Please design the upper cover for a drone's sensor head. Heights are above the ground; x is to port and y aft of the aircraft's centre.

It rests on four spacers, tops at 212.8 mm, with M3 screws at (±20, -14) and (±20, 62). Four 6 mm hanger posts rise at (±27, 15), (0, -6) and (0, 36). Inside is a scanner 103 mm across, axis fore and aft at 147 mm, from y = -56 to 16. Its 38 mm wide window, centred on y = -20, must see everything below the horizontal. The scanner's two lenses, each 22 mm across, turn side by side, centred 13 mm either side of its axis. Behind it are boxed electronics 70 mm wide, back to y = 89. Two cables come down near (±50, 47). The carrier above, with its screw heads, starts just under 220 mm. Separate trays close the underside from 108 mm down, with side screws at y = -56, 20 and 96, 113 mm up.

The load is rotor wash, handling and a 6 g landing shock. The contents give off 18.5 W. 150 a year.

A large, light shell with almost no load, at 150 a year, suits forming from sheet: one raised tool and no injection mould. PC-ABS forms well and stands knocks. The wall is 1.2 mm.

The body is egg-shaped in plan, 239 mm long and 106 mm high, and every section grows towards the rim. Even the steepest flank leans about 3 degrees, so the shell lifts off its tool.

A notch 45 mm wide is routed through both sides up to 174 mm. When the scanner looks level, its upper lens reaches 147 + 13 + 11 = 171 mm, so the notch clears it by 3 mm. A notch up to 150 mm, just above the scanner's axis, would hide the top 21 mm of that lens, and the view would be fully open only from about 20 degrees below the horizontal. Between the notch and the short slot above it, 17 mm of height remains. Slots 4 mm wide, one long and one short on each side, let warm air out.

The flat top at 214 mm sits on the spacers. It has four screw holes and four 7 mm holes for the posts. Two 14 x 24 mm ports in the shoulders pass the cables. Six 2.5 mm holes near the rim take the trays' screws.

CAD program (FreeCAD, mm):

```python
"""Payload cover."""

import math

import FreeCAD as App
import Part
from FreeCAD import Vector

BODY_R = 163
MOUNT_Y = 15
ISOLATOR_AT = (27, 21)
COVER_ROWS = [  # height, nose, tail, half width at the nose and at the tail
    (108, -98, 141, 63, 73), (130, -96, 139.5, 61.7, 71.7), (152, -92, 136.5, 60.3, 70.3), (174, -83, 129, 58.5, 68.5),
    (192, -70, 118, 55, 64), (205, -54, 105, 49, 56), (214, -30, 84, 35, 40)]
TRAY_ROWS = [(93, -80, 124, 46, 55), (99, -91, 135, 57, 66), (107.8, -97.5, 140.5, 62.5, 72.5)]
COVER_TOP = COVER_ROWS[-1][0]
TRAY_Z = TRAY_ROWS[0][0]
COVER_WALL, COVER_FULLNESS = 1.2, 3  # the cover's flanks have draft down to the rim
NOTCH_W, NOTCH_TOP = 45, 174  # the scanner's upper lens reaches 171 when it looks level
COVER_PORT, COVER_PORT_SIZE = (49, 50), (14, 24)
VENT_W, VENTS = 4, [(90, 155, 50, -48), (-29, 199, 18, 57)]  # y, z, length, angle
COVER_SCREWS = [(x, y) for x in (-20, 20) for y in (-14, 62)]
COVER_POST_HOLE = 7
TRAY_SCREW_YS = (-56, 20, 96)
TRAY_SCREW_Z = 113
LIDAR_Y = -20
LIDAR_Z = 147
M3_CLEAR = 3.4
TAPPING_CLEAR = 2.5


def polar(radius, angle):
    return radius * math.cos(math.radians(angle)), radius * math.sin(math.radians(angle))


POSTS = [(-ISOLATOR_AT[0], 0), (ISOLATOR_AT[0], 0), (0, -ISOLATOR_AT[1]), (0, ISOLATOR_AT[1])]
MOUNT_POSTS = [(x, MOUNT_Y + y) for x, y in POSTS]


def fairing(rows, wall=0):
    """A smooth body through level, egg-shaped sections; with a wall, the room inside it."""
    sections = []
    for k, (z, nose, tail, fore, aft) in enumerate(rows):
        below, above = rows[max(k - 1, 0)], rows[min(k + 1, len(rows) - 1)]
        leans = [(below[i] - above[i]) / (above[0] - below[0]) for i in (2, 4)]
        sink = wall * math.sin(math.atan(leans[1]))
        along, across = (wall * math.hypot(1, lean) - sink * lean for lean in leans)
        points = []
        for angle in range(90, 450, 18):
            c, s = polar(1, angle)
            u, v = polar((abs(c) ** COVER_FULLNESS + abs(s) ** COVER_FULLNESS) ** (-1 / COVER_FULLNESS), angle)
            points.append(Vector(u * ((fore + aft) / 2 + v * (aft - fore) / 2 - across),
                                 (nose + tail) / 2 + v * ((tail - nose) / 2 - along), z - sink))
        curve = Part.BSplineCurve()
        curve.interpolate(points, PeriodicFlag=True)
        sections.append(Part.Wire([curve.toShape()]))
    body = Part.makeLoft(sections, True, False, False, 8)
    if wall:
        body = body.common(Part.makeBox(2 * BODY_R, 2 * BODY_R, COVER_TOP - TRAY_Z - 2 * wall,
                                        Vector(-BODY_R, -BODY_R, TRAY_Z + wall)))
    return body


def tray_screw_seats(body):
    """A place on the cover's skin for each tray screw, with the skin's normal there."""
    skin, seats = max(body.Faces, key=lambda f: f.Area), []
    for y in TRAY_SCREW_YS:
        line = Part.makeLine(Vector(-BODY_R, y, TRAY_SCREW_Z), Vector(BODY_R, y, TRAY_SCREW_Z))
        for vertex in body.common(line).Vertexes:
            seats.append((vertex.Point, skin.normalAt(*skin.Surface.parameter(vertex.Point))))
    return seats


def scanner_notch():
    notch = Part.makeBox(2 * BODY_R, NOTCH_W, NOTCH_TOP - TRAY_Z, Vector(-BODY_R, LIDAR_Y - NOTCH_W / 2, TRAY_Z))
    return notch.makeFillet(5, [e for e in notch.Edges if e.BoundBox.XLength > BODY_R])


def vent_slots():
    slots = []
    for y, z, length, angle in VENTS:
        c, s = polar(1, angle)
        along, across = Vector(0, c, s), Vector(0, -s, c) * (VENT_W / 2)
        middle = Vector(-BODY_R, y, z)
        a = middle + along * ((length - VENT_W) / 2)
        b = middle - along * ((length - VENT_W) / 2)
        outline = Part.Wire([
            Part.Arc(a - across, middle + along * (length / 2), a + across).toShape(),
            Part.makeLine(a + across, b + across),
            Part.Arc(b + across, middle - along * (length / 2), b - across).toShape(),
            Part.makeLine(b - across, a - across)])
        slots.append(Part.Face(outline).extrude(Vector(2 * BODY_R, 0, 0)))
    return slots


def cable_ports():
    ports = []
    width, length = COVER_PORT_SIZE
    for x in (-COVER_PORT[0], COVER_PORT[0]):
        port = Part.makeBox(width, length, COVER_TOP - LIDAR_Z,
                            Vector(x - width / 2, COVER_PORT[1] - length / 2, LIDAR_Z))
        ports.append(port.makeFillet(6, [e for e in port.Edges if e.BoundBox.ZLength > 1]))
    return ports


outside, room = fairing(COVER_ROWS), fairing(COVER_ROWS, COVER_WALL)
seats = tray_screw_seats(outside)
cuts = [scanner_notch()] + vent_slots() + cable_ports()
for spots, d in ((COVER_SCREWS, M3_CLEAR), (MOUNT_POSTS, COVER_POST_HOLE)):
    for x, y in spots:
        cuts.append(Part.makeCylinder(d / 2, COVER_TOP - LIDAR_Z, Vector(x, y, LIDAR_Z)))
for place, normal in seats:
    cuts.append(Part.makeCylinder(TAPPING_CLEAR / 2, 2 * 3, place - normal * 3, normal))

cover = outside.cut(room)
for tool in cuts:
    cover = cover.cut(tool)

result = cover
Part.show(result)
```
